The front caster of a small robot car swivels on a steel pin. This part holds the pin under the car's circuit board. Datum: the pin's axis and the board's underside.

1. The board is 1.6 thick and has two 3.2 holes, 15 either side of the axis and 5 ahead of it. M3 × 6 screws come from above; there is no room for a spanner below.
2. The pin is 3 mm thick, with a 5 mm collar, 0.6 high, that bears on this part from below. Its top end is spread to lock it for good, and must not touch the board.
3. The caster's fork turns below, its top 2.4 under the board.
4. When the car hits a step, 40 N acts to the rear on the caster wheel, 13.4 below the board.

Dry indoor use; 3,000 a year.

With 2.4 mm above the fork, and the pin's collar to fit in it too, the base has to be a thin plate. It is 1.5 mm steel, laser-cut, then drilled and tapped in a jig and zinc-plated.

The ears are tapped M3, so the screws need no nuts. The pin's hole is 3.1, countersunk at 90° to 4.2 on the board's side. The spread end fills the countersink and stays below the face.

A knock of 40 N × 13.4 = 536 N mm tips the plate about its rear edge, 9.5 behind the screws, so each screw pulls 28 N. Three turns of steel thread hold that. Each arm is 6 wide: 28 N over 11.3 mm gives about 140 MPa, which mild steel bears. The plate is worked hardest across the pin's hole, where 5.9 is left: 28 N over 15 mm gives about 200 MPa. Soft sheet may start to yield at its faces there, but the whole section gives way only if the yield point is under 135 MPa, and mild steel's is 140 or more. Round pads of 4.5 radius surround all three holes.

The part in build123d (millimetres):

```python
"""Caster base. It lies under the board, from z = 0 up; its ears are tapped M3."""

from build123d import *

SWIVEL_Y = -59
CASTER_SCREW_AT = (15, -64)
BASE_T, BASE_R, BASE_ARM = 1.5, 4.5, 6      # steel plate
KINGPIN_D = 3
STAKE_D = 4.2
STAKE_PLAY = 0.1


def both(x, y):
    return [(x, y), (-x, y)]


CASTER_SCREWS = both(*CASTER_SCREW_AT)
BASE_EARS = [(x, y - SWIVEL_Y) for x, y in CASTER_SCREWS]

with BuildPart() as base:
    with BuildSketch() as outline:
        for ear in BASE_EARS:
            SlotCenterPoint((ear[0] / 2, ear[1] / 2), ear, BASE_ARM)
        with Locations((0, 0), *BASE_EARS):
            Circle(BASE_R)
        fillet([v for v in outline.vertices() if BASE_R / 3 < abs(v.X) < CASTER_SCREW_AT[0] and abs(v.Y) > 0.1], 1.5)
    extrude(amount=BASE_T)
    with Locations((0, 0, BASE_T)):
        CounterSinkHole((KINGPIN_D + STAKE_PLAY) / 2, STAKE_D / 2, counter_sink_angle=90)
        with Locations(*BASE_EARS):
            Hole(1.5)

result = base.part
```
